We need the forearm of a palletizing robot, a lever that rocks on its elbow from 20° up to 115° down. From the elbow axis and the robot's middle plane: the elbow fork is 190 mm wide inside, and its 60 mm shaft runs in two 60 × 85 × 17 mm taper bearings with 8 mm seals, which this part holds. The wrist pivot is 1,025 mm ahead, on two 60 mm pins with 68 mm heads inside, between ears 160 mm apart. A push rod pulls 400 mm behind the elbow; its eye is 60 mm wide, centred 35 mm to the left as seen from the front, on a 70 mm pin whose 102 mm flange takes four M6 screws on 86 mm. The rod is 40 mm wide and 64 mm deep, and comes within 22° of the tail when the arm folds. When the arm stretches, the fork's underside lands on two stop pads on the main arm's back, at 22° between tail and main arm; their faces lie 84 mm behind that arm's middle line, 371 mm from the elbow.

The wrist loads it with 2.2 kN, and the drive can put 7,840 N m through it. Every kilogram here burdens the shoulder. A 15 mm cable bundle passes inside. It is tied to two 8 mm bars across the beam, one 270 mm ahead of the elbow axis and 16 mm above it, the other 820 mm ahead and 24 mm below. An earth lead ends on an M6 screw under the beam, 830 mm ahead. Make 50 a year.

Weight at the elbow counts most, so this is a hollow beam in A356 aluminium, sand-cast with cores for beam and tail. It is 140 mm wide with walls of about 10 mm, and some 180 mm deep near the elbow. Just behind the elbow it is open above and below, and two side walls 27 mm thick carry the load: 2.2 kN at the tip gives about 11 MPa there, and the drive's full peak 39 MPa.

A hub runs right across at the elbow, 176 mm wide, and holds both bearings. Their thrust stays in it instead of spreading the fork. The seats are bored 0.045 mm under size, since aluminium loosens on a steel ring as it warms.

The tail swings left and ends in a fork with a 72 mm slot, 6 mm clear of the push rod's eye on each side. A way is cut under it for the rod when the arm folds. The tip is 148 mm across, leaving 6 mm to each ear, and is notched so that pins and cables can get in.

The model, in build123d:

```python
"""Forearm, drawn lying flat about the elbow axis: X points to the robot's rear, Y up, and Z along the pivots, to the right as seen from the front."""

import math
from collections import namedtuple
from functools import cache
from build123d import *

FOREARM_L = 1025
TAIL_L = 400  # from the elbow to the push rod's pin
PUSH_ROD_X = -35
DRAFT = 1
STOCK = 3  # on cast faces that are machined
LEAD = 0.8  # lead-in chamfers
EDGE = 0.5
CUP_FIT = 0.025
ALLOY_CUP_FIT = 0.045  # P7, which an aluminium housing keeps when it is warm
PIPE, BIG_PIPE = 9.728, 16.662  # R1/8 and G1/8; R3/8
PITCH = {3: 0.5, 4: 0.7, 5: 0.8, 6: 1, 8: 1.25, PIPE: 0.907, 10: 1.5, 12: 1.75, 16: 1.5, BIG_PIPE: 1.337, 20: 2.5}
TAP_DRILL = {3: 2.5, 4: 3.3, 5: 4.2, 6: 5, 8: 6.8, PIPE: 8.8, 10: 8.5, 12: 10.2, 16: 14.5, BIG_PIPE: 15.25, 20: 17.5}
Pivot = namedtuple("Pivot", "bore outer width track seal shoulder abutment eye screw")
LARGE = Pivot(60, 85, 17, 70, 8, 78, 65, 60, 12)  # 32912
SEAL_GAP = 1
BIG_EYE_R = 66
TINES = (-106, -71, 1, 36)  # the faces of the fork's two tines, along Z
FORK_FLANGE_D, FORK_FLANGE_T, FORK_PCD = 102, 6, 86
PIN_HEAD_D, PIN_HEAD_T = 68, 4
TIE_BAR_D = 8
FOREARM_TIES = ((-270, 16), (-820, -24))
FOREARM_EARTH = (-830, 35)
FOREARM_HALF, FOREARM_WALL, TIP_R, TIP_IN, TIP_OUT, TIP_NOTCH = 70, 10, 57, 41, 74, -1014
FOREARM_SIDE = ((-FOREARM_L, -52), (0, -70), (250, -66), (250, 84), (228, 94), (30, 94), (-19, 116), (-FOREARM_L, 56))
FOREARM_ROOM = ((-1130, -100), (-900, -100), (-880, -44), (-90, -58), (-70, -120), (228, -120), (228, 150), (32, 150), (32, 83), (-8, 99), (-52, 103), (TIP_NOTCH, 46), (TIP_NOTCH, 100), (-1130, 100))
FOREARM_CHEEK, CHEEK_HALF, ELBOW_BOSS_R = ((-250, -45), (-60, -63), (250, -60), (250, 80), (-250, 80)), 87, 52
TAIL_SIDE = ((240, -65), (280, -64), (315, -36), (380, -62), (TAIL_L, 64), (240, 83))
TAIL_FROM, TAIL_SWEEP, TAIL_SLOT, HUMP_R = 250, 355, 328, 150
TAIL_POCKET, TAIL_POCKET_TOP = ((244, -66), (312, -72), (312, 22), (244, 60)), 56
ROD_WAY, ROD_WAY_W = ((215, -90), (345, -90), (345, 32), (215, -32)), 48
PAD_W, PAD_X, PAD_TOP = 65, 286, 86


def polar(r, deg, about=(0, 0)):
    return about[0] + r * math.cos(math.radians(deg)), about[1] + r * math.sin(math.radians(deg))


def circle_of(d, count, first=0.0, about=(0, 0)):
    return [polar(d / 2, first + 360 * k / count, about) for k in range(count)]


ELBOW_FACE = CHEEK_HALF + 1
WRIST_PIN_SEAT = TIP_IN + PIN_HEAD_T
UP = (0, 0, 1)
DOWN = (0, 0, -1)
RIGHT = (1, 0, 0)
MIDDLE = ((0, 0),)


def frame(at, z_dir, x_dir=None):
    """A place whose Z points along z_dir."""
    return Plane(origin=at, z_dir=z_dir, x_dir=x_dir or ((0, z_dir[0], 0) if abs(z_dir[0]) == 1 else RIGHT)).location


Drilled = namedtuple("Drilled", "at along d depth tap thread ream sink", defaults=(0, 0, False, 0))


def on(place, points, z=0):
    """Points of a face, each with the way into the metal."""
    into = tuple(round(v, 9) + 0.0 for v in -Plane(place).z_dir)
    return [(tuple(round(v, 6) for v in (place * Pos(x, y, z)).position), into) for x, y in points]


def top(points, z):
    return [((x, y, z), DOWN) for x, y in points]


def under(points, z):
    return [((x, y, z), UP) for x, y in points]


def drilled(d, depth, spots, sink=0):
    return [Drilled(at, along, d, depth, sink=sink) for at, along in spots]


def tapped(m, thread, spots):
    return [Drilled(at, along, TAP_DRILL[m], thread + 3 * PITCH[m], m, thread) for at, along in spots]


def spun(profile):
    """A solid of revolution about Z, from (radius, z) corners."""
    with BuildPart() as solid:
        with BuildSketch(Plane.XZ):
            Polygon(*profile, align=None)
        revolve(axis=Axis.Z)
    return solid.part


def drill(holes):
    """Cuts holes with their threads, countersinks and drill points."""
    tools = []
    for h in holes:
        r = (h.tap or h.d) / 2
        mouth = [(h.sink / 2, 0), (r, h.sink / 2 - r)] if h.sink else [(r, 0)]
        thread = [(r, h.thread), (h.d / 2, h.thread)] if h.tap else []
        tools.append(Plane(origin=h.at, z_dir=h.along) * spun([(0, 0), *mouth, *thread, (h.d / 2, h.depth), (0, h.depth + 0.3 * h.d)]))
    add(tools, mode=Mode.SUBTRACT)


def boss(d, z0, z1, at=MIDDLE, plane=Plane.XY, mode=Mode.ADD):
    with Locations(*[plane.location * Pos(x, y, (z0 + z1) / 2) for x, y in at]):
        Cylinder(d / 2, abs(z1 - z0), mode=mode)


def bore(d, z0, z1, at=MIDDLE, plane=Plane.XY):
    boss(d, z0, z1, at, plane, Mode.SUBTRACT)


def seat(d, mouth, floor, at=MIDDLE, plane=Plane.XY):
    """A bore with a lead-in at its mouth."""
    tool = spun([(0, mouth), (d / 2 + LEAD, mouth), (d / 2, mouth + math.copysign(LEAD, floor - mouth)), (d / 2, floor), (0, floor)])
    add([plane.location * Pos(x, y) * tool for x, y in at], mode=Mode.SUBTRACT)


def faces_at(solid, *levels, axis=Axis.Z):
    """The flat faces that lie at these levels along an axis."""
    return [f for f in solid.faces().filter_by(axis) if any(abs(f.center().dot(axis.direction) - level) < 0.01 for level in levels)]


def break_rims(faces):
    """Chamfers the outlines of a casting's machined faces."""
    run_out, tools = 0.2, []
    for face in faces:
        plane = Plane(origin=face.center(), z_dir=face.normal_at())
        rim = plane.to_local_coords(face.outer_wire()).offset_2d(run_out, Kind.INTERSECTION)
        plan = Face(rim) if Face(rim).normal_at().Z > 0 else -Face(rim)
        with BuildPart(mode=Mode.PRIVATE) as tool:
            extrude(Pos(0, 0, run_out / 2) * Face(rim.offset_2d(EDGE)), EDGE + run_out, dir=UP)
            kept = extrude(plan, EDGE + 2 * run_out, taper=45, mode=Mode.PRIVATE)
            add(kept if kept.center().Z > 0 else kept.mirror(Plane.XY), mode=Mode.SUBTRACT)
        tools.append(plane.offset(-EDGE - run_out) * tool.part)
    add(tools, mode=Mode.SUBTRACT)


def cast_boss(r, root, end, at=MIDDLE, mode=Mode.ADD):
    """A drafted round boss, of radius r at its end."""
    tool = spun([(0, root), (r + abs(end - root) * math.tan(math.radians(2 * DRAFT)), root), (r, end), (0, end)])
    add([Pos(x, y) * tool for x, y in at], mode=mode)


def corners_of(sketch):
    """The vertices at which an outline is not smooth."""
    sharp = []
    for v in sketch.vertices():
        ways = [e.tangent_at(t) for e in sketch.edges() for t in (0, 1) if (e.position_at(t) - Vector(v)).length < 1e-4]
        if abs(ways[0].dot(ways[-1])) < 0.995:
            sharp.append(v)
    return sharp


def outline(points, circles=(), blend=0):
    """A sketch of a polygon and circles (x, y, r), with its corners blended."""
    turn = sum(a[0] * b[1] - b[0] * a[1] for a, b in zip(points, [*points[1:], points[0]]))
    middle = sum((Vector(p) for p in points), Vector()) / len(points)
    with BuildSketch() as sketch:
        Polygon(*(points if turn > 0 else points[::-1]), align=None)
        for x, y, r in circles:
            with Locations(Pos(x, y) * Rot(0, 0, math.degrees(math.atan2(middle.Y - y, middle.X - x)))):
                Circle(r)
        if blend:
            fillet(corners_of(sketch), blend)
    return sketch.sketch


def oblong(w, h, r=0, at=(0, 0)):
    with BuildSketch() as sketch:
        with Locations(at):
            RectangleRounded(w, h, r) if r else Rectangle(w, h)
    return sketch.sketch


def slab(sketch, z0, z1, edge=0, plane=Plane.XY, rim=fillet):
    """A sketch extruded from z0 to z1, with both rims rounded or chamfered."""
    with BuildPart() as solid:
        extrude(Pos(0, 0, min(z0, z1)) * sketch, abs(z1 - z0), dir=UP)
        if edge:
            rims = solid.edges().group_by(Axis.Z)
            rim(rims[0] + rims[-1], edge)
    return plane.location * solid.part


def drafted(sketch, z0, z1, edge=0, parting=0):
    """A sketch on the parting, drawn out with draft down to z0 and up to z1, with those rims rounded."""
    halves = []
    for height in (z - parting for z in (z0, z1) if z != parting):
        face = sketch.face()
        with BuildPart(mode=Mode.PRIVATE) as half:
            extrude(face if face.normal_at().Z > 0 else -face, abs(height), taper=DRAFT)
            if edge:
                fillet(half.faces().sort_by(Axis.Z)[-1].edges(), edge)
        halves.append(Pos(0, 0, parting) * (half.part if height > 0 else half.part.mirror(Plane.XY)))
    with BuildPart() as solid:
        add(halves)
    return solid.part


def tie_holes(points, z0, z1, edge=0):
    d = TIE_BAR_D + 0.1
    return drilled(d, 52, top(points, z1) + under(points, z0), d + 2 * edge if edge else 0)


def drafted_rim(at, along, z):
    """A place on the drafted rim of a link, to the right of the way along it."""
    along, lean = Vector(along).normalized(), math.tan(math.radians(DRAFT))
    out = Vector(along.Y, -along.X)
    return frame(Vector(*at, z) - out * abs(z) * lean, out + Vector(0, 0, math.copysign(lean, z)), tuple(along))


TAIL = ((TAIL_L, 0),)
TIP = ((-FOREARM_L, 0),)
FORK_SEAT = TINES[0] + FORK_FLANGE_T
FORK_SCREW_HOLES = tapped(6, 14, under(circle_of(FORK_PCD, 4, 45, TAIL[0]), FORK_SEAT))
FOREARM_CLAMPS = ((190, 0),)
FOREARM_TIE_HOLES = tie_holes(FOREARM_TIES, -FOREARM_HALF, FOREARM_HALF, EDGE) + tie_holes(FOREARM_CLAMPS, -CHEEK_HALF, CHEEK_HALF, EDGE)
BELLY = Vector(FOREARM_SIDE[1]) - Vector(FOREARM_SIDE[0])
FOREARM_EARTH_PLACE = drafted_rim((FOREARM_EARTH[0], FOREARM_SIDE[1][1] + FOREARM_EARTH[0] * BELLY.Y / BELLY.X), BELLY, FOREARM_EARTH[1])
FOREARM_HOLES = FORK_SCREW_HOLES + tapped(6, FOREARM_WALL + 3, on(FOREARM_EARTH_PLACE, MIDDLE))
PANEL, PANEL_X, PANEL_H = (450, 70, 26), -463, 5


@cache
def forearm_tail():
    """It swings to the left, so that the push rod passes the motor that turns the robot's waist."""
    end = TAIL_L + 2 * BIG_EYE_R
    with BuildPart() as tail:
        add(drafted(outline(TAIL_SIDE, [(*TAIL[0], BIG_EYE_R)]), TINES[0] - 5, CHEEK_HALF + 5))
        with BuildSketch(Plane.XZ):
            with BuildLine():
                Polyline((TAIL_FROM, CHEEK_HALF - 1), (TAIL_FROM - 20, CHEEK_HALF - 1), (TAIL_FROM - 20, 1 - CHEEK_HALF), (TAIL_FROM, 1 - CHEEK_HALF))
                TangentArc((TAIL_FROM, 1 - CHEEK_HALF), (TAIL_SWEEP, TINES[0]), tangent=(1, 0))
                Polyline((TAIL_SWEEP, TINES[0]), (end, TINES[0]), (end, TINES[3]), (TAIL_SWEEP, TINES[3]))
                TangentArc((TAIL_SWEEP, TINES[3]), (TAIL_FROM, CHEEK_HALF - 1), tangent=(-1, 0))
            make_face()
        extrude(amount=2 * BIG_EYE_R, both=True, mode=Mode.INTERSECT)
    return tail.part


def forearm_top():
    """The plane of the forearm's top, at the middle of its panel."""
    (x0, y0), (x1, y1) = FOREARM_SIDE[-2:]
    slope = (y0 - y1) / (x0 - x1)
    return Plane(origin=(PANEL_X, y0 + slope * (PANEL_X - x0), 0), x_dir=(1, slope, 0), z_dir=(-slope, 1, 0))


@cache
def forearm_body():
    with BuildSketch() as beam:
        add(outline(FOREARM_SIDE))
        fillet(beam.vertices().sort_by(Axis.Y)[-1], HUMP_R)
    with BuildPart() as body:
        add(drafted(beam.sketch, -FOREARM_HALF, FOREARM_HALF, 3))
        for side in (1, -1):
            cast_boss(TIP_R - 2, 0, side * (TIP_OUT + STOCK), TIP)
            cast_boss(ELBOW_BOSS_R, 0, side * (ELBOW_FACE + STOCK))
        add(drafted(outline(FOREARM_CHEEK, blend=8), -CHEEK_HALF, CHEEK_HALF, 3))
        add(forearm_tail())
        add(slab(oblong(PAD_W, PAD_W, 2, (PAD_X, 0)), -PAD_TOP, 0, plane=Plane.XZ))
        with BuildPart():
            add(Pos(0, PANEL_H) * drafted(outline(FOREARM_SIDE), -FOREARM_HALF, FOREARM_HALF))
            add(slab(oblong(*PANEL), -PANEL_H, 2 * PANEL_H, plane=forearm_top()), mode=Mode.INTERSECT)
    return body.part


@cache
def forearm_room():
    """The hollow beam, its window behind the elbow and the notch at its tip. A hub runs across it, and holds both of the elbow's bearings."""
    inner, tip, rear = FOREARM_HALF - FOREARM_WALL, -FOREARM_L, TAIL_FROM
    half = [(tip - 150, TIP_IN), (tip + 60, TIP_IN), (tip + 160, inner), (rear, inner)]
    with BuildPart() as room:
        add(drafted(outline(FOREARM_ROOM, blend=4), -FOREARM_HALF, FOREARM_HALF))
        add(slab(outline([*half, *[(x, -z) for x, z in half[::-1]]]), -200, 200, plane=Plane.XZ), mode=Mode.INTERSECT)
        add(slab(outline(TAIL_POCKET, blend=8), -TAIL_POCKET_TOP, 100, 6, Plane.XZ))
        bore(2 * ELBOW_BOSS_R, -FOREARM_HALF, FOREARM_HALF)
    return room.part


def tail_slot():
    """The fork, and the way under it that the push rod swings into when the arm folds."""
    with BuildPart() as slot:
        add(slab(oblong(200, TINES[2] - TINES[1], 10, (TAIL_SLOT + 100, PUSH_ROD_X)), -100, 100, plane=Plane.XZ))
        add(slab(outline(ROD_WAY), PUSH_ROD_X - ROD_WAY_W / 2, PUSH_ROD_X + ROD_WAY_W / 2))
    return slot.part


@cache
def make_forearm():
    with BuildPart() as forearm:
        add(forearm_body())
        add([forearm_room(), tail_slot()], mode=Mode.SUBTRACT)
        bearing_eye(LARGE, 2 * ELBOW_FACE, ELBOW_BOSS_R, MIDDLE, ALLOY_CUP_FIT)
        for side in (1, -1):
            bore(2 * TIP_R + 6, side * TIP_OUT, side * (TIP_OUT + 2 * STOCK), TIP)
        bore(FORK_FLANGE_D + 1, TINES[0] - 1, FORK_SEAT, TAIL)
        seat(LARGE.track, FORK_SEAT, TINES[1] + 1, TAIL)
        seat(LARGE.track, TINES[3], TINES[1], TAIL)
        break_rims(faces_at(forearm, TIP_OUT, -TIP_OUT))
        for side in (1, -1):
            bore(PIN_HEAD_D + 1, 0, side * WRIST_PIN_SEAT, TIP)
            seat(LARGE.bore, side * TIP_OUT, 0, TIP)
        drill(FOREARM_TIE_HOLES + FOREARM_HOLES)
    return forearm.part


def eye_floor(size, width):
    """From an eye's middle to the shoulders that its cups seat on."""
    return width / 2 - size.seal - SEAL_GAP - size.width


def bearing_eye(size, width, r, at, tight=CUP_FIT):
    for side in (1, -1):
        bore(2 * r + 6, side * width / 2, side * (width / 2 + 2 * STOCK), at)
        seat(size.outer - tight, side * width / 2, side * eye_floor(size, width), at)
    bore(size.shoulder, -width / 2, width / 2, at)


result = make_forearm()
```
